- Insulates one end of a stator tooth and carries the coil's end turns. Each motor has 12 at either end; 480,000 a year.
- Datum: the stack's end face and the tooth's centreline; radii from the motor's axis.
- Tooth: 15 mm wide between shoe (54 mm) and yoke (70 mm). Peg hole: 2.5 mm at radius 73.5.
- Slot liner: a 0.25 mm sheet, 0.02 mm off the slot's walls. It stands 2.5 mm out of the stack, along the tooth's flanks, the shoe and the yoke; keep clear of it.
- Coil: 0.71 mm wire at 200 V, built up 2.7 mm near the shoe and 9.3 mm near the yoke.
- A winding needle needs 3 mm between neighbouring pieces, which repeat every 30°.
- At the rear end: two 1.2 mm terminal pins, 10 mm long, at radius 72.4 and 5 mm either side. They pass through a 1.6 mm circuit board, whose near face lies 14.5 mm from the stack, and stand 1 mm proud. Wire ends wrap round them below the board.
- Stay outside the 52 mm bore radius and within 76 mm.

Both ends use one moulding, so a single mould makes all 480,000. Glass-filled flame-retardant PBT stays stiff beside a hot winding.

A saddle 3.7 mm high lifts the wire off the steel and turns it over 1.2 mm corners. It is cored from below to avoid a thick lump. The inner lip is 8 mm high, above the 6.4 mm that saddle and coil reach there. The outer lip is 14.5 mm high, so its ends carry the circuit board; its middle is cut down to 11.5 mm to let the wire ends out. The lips are 24.6 and 34 mm wide, which keeps the needle's 3 mm free.

The terminal bosses stop at 11.5 mm, leaving 3 mm of bare pin for the wire. Their holes are 1.3 mm for a 1.2 mm pin set in epoxy, because a press fit would split a boss only 4 mm across. A 2.4 mm peg locates the piece on the stack.

CAD program (CadQuery, mm):

```python
"""Tooth insulator. The end of a tooth: a saddle and two lips carry the end turns, two bosses the terminals, and the outer lip the connection ring. z = 0 is the stack's end."""

import math
import cadquery as cq

DRAFT = 2
TOOTH_WIDE = 15
SHOE_BACK = 54
YOKE_FACE = 70
LINER_PLAY = 0.02
SADDLE, SADDLE_R, LIP_T = 3.7, 1.2, 1.3
INNER_LIP, OUTER_LIP = (12.3, 8), (17, 14.5)  # half width, height
PEG_AT = 73.5
PEG_D = 2.4
PEG_LONG = 2.5
TERMINAL_LONG = 10
TERMINAL_PROUD = 1
TERMINAL_BOSS = 11.5
TERMINAL_HOLE = 1.3
TERMINALS = [(72.4, -5), (72.4, 5)]  # on one tooth
BOARD_T = 1.6


def drafted(x0, x1, y0, y1, start, end, angle=DRAFT):
    """A rectangle drawn from z = start to z = end, narrowing by the angle."""
    return (
        cq.Workplane("XY", origin=(0, 0, start))
        .center((x0 + x1) / 2, (y0 + y1) / 2)
        .rect(x1 - x0, y1 - y0)
        .extrude(end - start, taper=angle)
    )


TERMINAL_FOOT = OUTER_LIP[1] + BOARD_T + TERMINAL_PROUD - TERMINAL_LONG

inner, outer, flank = SHOE_BACK - LINER_PLAY, YOKE_FACE + LINER_PLAY, TOOTH_WIDE / 2 - LINER_PLAY

saddle = (
    cq.Workplane("XY", origin=(inner - LIP_T / 2, 0, 0))
    .box(outer - inner + LIP_T, 2 * flank, SADDLE, centered=(False, True, False))
    .faces(">Z")
    .edges("|X")
    .fillet(SADDLE_R)
)

peg_tip = PEG_D / 2 - PEG_LONG * math.tan(math.radians(1))
peg = (
    cq.Workplane("XZ")
    .polyline([(0, 0), (0, -PEG_LONG), (peg_tip, -PEG_LONG), (PEG_D / 2, 0)])
    .close()
    .revolve(360, (0, 0), (0, 1))
    .faces("<Z")
    .edges()
    .fillet(0.4)
    .translate((PEG_AT, 0, 0))
)

boss_tip = 2 - TERMINAL_BOSS * math.tan(math.radians(0.8))
boss = (
    cq.Workplane("XZ")
    .polyline([(0, 0), (2, 0), (boss_tip, TERMINAL_BOSS), (0, TERMINAL_BOSS)])
    .close()
    .revolve(360, (0, 0), (0, 1))
)

terminal_holes = (
    cq.Workplane("XY", origin=(0, 0, TERMINAL_BOSS))
    .pushPoints(TERMINALS)
    .circle(TERMINAL_HOLE / 2)
    .extrude(TERMINAL_FOOT - TERMINAL_BOSS)
)

core = (
    drafted(inner + 0.5, outer - 0.5, 0.6, flank - LIP_T, 0, SADDLE - 1.6)
    .faces(">Z")
    .edges()
    .fillet(0.5)
)

insulator = (
    saddle
    .union(drafted(inner - LIP_T, inner, -INNER_LIP[0], INNER_LIP[0], 0, INNER_LIP[1], 0.8))
    .union(drafted(outer, outer + LIP_T + 0.2, -OUTER_LIP[0], OUTER_LIP[0], 0, OUTER_LIP[1], 0.8))
    .cut(drafted(outer - 1, outer + 3, -flank - 1, flank + 1, OUTER_LIP[1], TERMINAL_BOSS))  # lets the wire ends through
    .union(drafted(outer + 1, PEG_AT + 2, -2.5, 2.5, 0, 1.5))
    .union(peg)
)
for x, y in TERMINALS:
    insulator = insulator.union(boss.translate((x, y, 0)))
insulator = insulator.cut(terminal_holes)

# the saddle is cored from below
insulator = insulator.cut(core).cut(core.mirror("XZ"))

result = insulator
```
